For the floor track of a robot arm, design the cross foot that carries the bed and, on one side, a cable trough. The origin is the bed's centre line at floor level, with y across the track.

- The bed is a tube, 200 mm wide, welded on top of the foot 20 mm above the floor. Its deck overhangs to y = ±150 at 170 mm above the floor.
- The trough lies on the foot from y = −430 to −250. One M6 screw holds it, at y = −264.

The bed must be levelled on an uneven slab and then fixed, with tools from above. In the worst case one foot takes 3.3 kN·m of tilt across the track. Toward +y, stay within 300 mm. Grout will fill the gap below. The yearly need is 120.

A flat plate does all of this: S235, 20 mm thick, 120 mm wide, laser-cut and painted with the welded bed. It runs from y = −440, just past the trough, to +260.

Two 20 mm holes at y = ±200 take M16 floor anchors. Two M16 threads beside them, 55 mm along the track, take levelling screws. Their centres lie 50 mm outside the deck's edge, and on the one side 50 mm from the trough, so a socket or hex key reaches all four from above.

The tilt pulls at one anchor with up to 3,300 / 0.4 = 8.3 kN. The lever to the tube's edge is 100 mm. With a section modulus of 120 × 20² / 6 = 8,000 mm³, the plate sees about 103 MPa, under half its yield.

The trough's M6 hole is tapped straight through, since its underside can't be reached after grouting.

The part in build123d (millimetres):

```python
"""Trough foot."""

from collections import namedtuple
from build123d import *

FOOT_W = 120
FOOT_HALF = 260
FOOT_T = 20
FOOT_ANCHORS, FOOT_JACKS = ([(x, y) for y in (-200, 200)] for x in (-25, 30))  # the bed is levelled on its jack screws, anchored and grouted
TROUGH_W = 180
CHAIN_Y = -340
PITCH = {3: 0.5, 4: 0.7, 5: 0.8, 6: 1, 8: 1.25, 10: 1.5, 12: 1.75, 16: 2, 20: 2.5}
Facing = namedtuple("Facing", "at w h rise core boss", defaults=(None, 8, 0, 0))  # an open face, round if h is None; it may keep a boss
Pocket = namedtuple("Pocket", "at w h r rise")  # its floor lies at the place
Bore = namedtuple("Bore", "at d depth core lead ground", defaults=(0, 0, False))  # core: the hole that is there already; lead: chamfer of a fit
Holes = namedtuple("Holes", "at spots d depth kind through", defaults=("drill", True))  # drill, blind, tap, ream, flat or rivet


def thread_depth(m):
    return 2 * m + 1.5


def tapped(at, spots, m, through=0, depth=0):
    return Holes(at, spots, m, through or depth or thread_depth(m), "tap", bool(through))


def machine(cuts):
    """Cuts faces, pockets, bores and holes into the part that is being built."""
    for cut in cuts:
        if isinstance(cut, (Facing, Pocket)):
            with BuildSketch(Plane(cut.at)) as outline:
                if isinstance(cut, Pocket):
                    RectangleRounded(cut.w, cut.h, cut.r)
                elif cut.h:
                    Rectangle(cut.w, cut.h)
                else:
                    Circle(cut.w / 2)
                    if cut.boss:
                        Circle(cut.boss / 2, mode=Mode.SUBTRACT)
            extrude(outline.sketch, cut.rise, dir=Plane(cut.at).z_dir, mode=Mode.SUBTRACT)
        elif isinstance(cut, Bore):
            r = cut.d / 2
            mouth = [(r, -cut.lead), (r + cut.lead, 0)] if cut.lead else [(r, 0)]
            add(cut.at * revolved([(0, 0), (0, -cut.depth), (r, -cut.depth), *mouth]), mode=Mode.SUBTRACT)
        else:
            r, deep = cut.d / 2, cut.depth + cut.through
            hole = [(0, 0), (r, 0), (r, -deep), (0, -deep)]
            if cut.kind == "tap" and not cut.through:
                core, end = r - PITCH[cut.d] / 2, deep + 2.5 * PITCH[cut.d]
                hole[3:] = [(core, -deep), (core, -end), (0, -end)]
            elif cut.kind == "blind":
                hole[3] = (0, -deep - 0.3 * cut.d)  # the drill's point
            tool = revolved(hole)
            add([cut.at * Pos(*p, 0) * tool for p in cut.spots], mode=Mode.SUBTRACT)


def revolved(profile, rounds=()):
    """A solid about z from (radius, z) points; rounds: (index of a point, fillet radius)."""
    with BuildPart() as part:
        with BuildSketch(Plane.XZ) as outline:
            Polygon(*profile, align=None)
            for k, radius in rounds:
                fillet(outline.vertices().sort_by_distance((*profile[k], 0))[0], radius)
        revolve(axis=Axis.Z)
    return part.part


TROUGH_Y = CHAIN_Y + TROUGH_W / 2 - 14
FOOT_CUTS = [tapped(Pos(0, 0, FOOT_T), FOOT_JACKS, 16, FOOT_T)]
TROUGH_FOOT_CUTS = [*FOOT_CUTS, tapped(Pos(0, 0, FOOT_T), [(0, TROUGH_Y)], 6, FOOT_T)]
reach = TROUGH_W / 2 - CHAIN_Y + 10
cuts = TROUGH_FOOT_CUTS

with BuildPart() as part:
    with BuildSketch():
        with Locations((0, (FOOT_HALF - reach) / 2)):
            RectangleRounded(FOOT_W, FOOT_HALF + reach, 10)
        with Locations(*FOOT_ANCHORS):
            Circle(10, mode=Mode.SUBTRACT)
    extrude(amount=FOOT_T)
    machine(cuts)

result = part.part
```
